An RFID reader has to hang below a robot's steel hull, and this piece sets how far. The hull's underside is 106 mm above the floor. The reader is 80 × 80 × 25 mm. Its lower face must be under 80 mm from the floor to read the tags, but over 50 mm to clear hoses.

Four M5 screws, 60 mm square, pass from inside the hull into the reader's top. In the middle the reader has a plug 12 mm across and 6 mm high, and an 11.4 mm grommet sticks 5.5 mm out of the hull above it. The reader's aerial works at 134.2 kHz and suffers close to steel. Water splashes up from the floor. We build 20 robots a year.

With a 25 mm reader under a hull at 106 mm, the spacer may be 1 to 31 mm thick. The plug and the grommet together take 11.5 mm of height, which raises the lower limit. I choose 15 mm. The reader's face is then 66 mm above the floor, near the middle of its window, and 3.5 mm stays free between plug and grommet for the lead.

Acetal plate keeps metal out of the gap at the aerial and takes up hardly any water. The outline is laser-cut to the reader's 80 mm square, with R6 corners, so no ledge collects dirt. A 22 mm hole in the middle clears both the plug and the grommet. The four 5.5 mm screw holes are drilled, which keeps them straight through 15 mm.

CAD program (build123d, mm):

```python
"""Reader spacer."""

from build123d import *

CLEAR = {3: 3.4, 4: 4.5, 5: 5.5, 6: 6.6, 8: 9.0, 10: 11}
GROMMET = (3, 11)  # its bore for the lead, and its hole in the hull
READER = (80, 80, 25)
READER_SPACER = 15
READER_SCREWS = (60, 60)


def corners(w, h, x=0, y=0):
    return [(x + a * w / 2, y + b * h / 2) for a in (-1, 1) for b in (-1, 1)]


def pierced(points, d):
    """Round holes in the sketch at hand."""
    with Locations(*points):
        Circle(d / 2, mode=Mode.SUBTRACT)


with BuildPart() as part:
    with BuildSketch():
        RectangleRounded(*READER[:2], 6)
        pierced(corners(*READER_SCREWS), CLEAR[5])
        pierced([(0, 0)], 2 * GROMMET[1])
    extrude(amount=READER_SPACER)

result = part.part
```
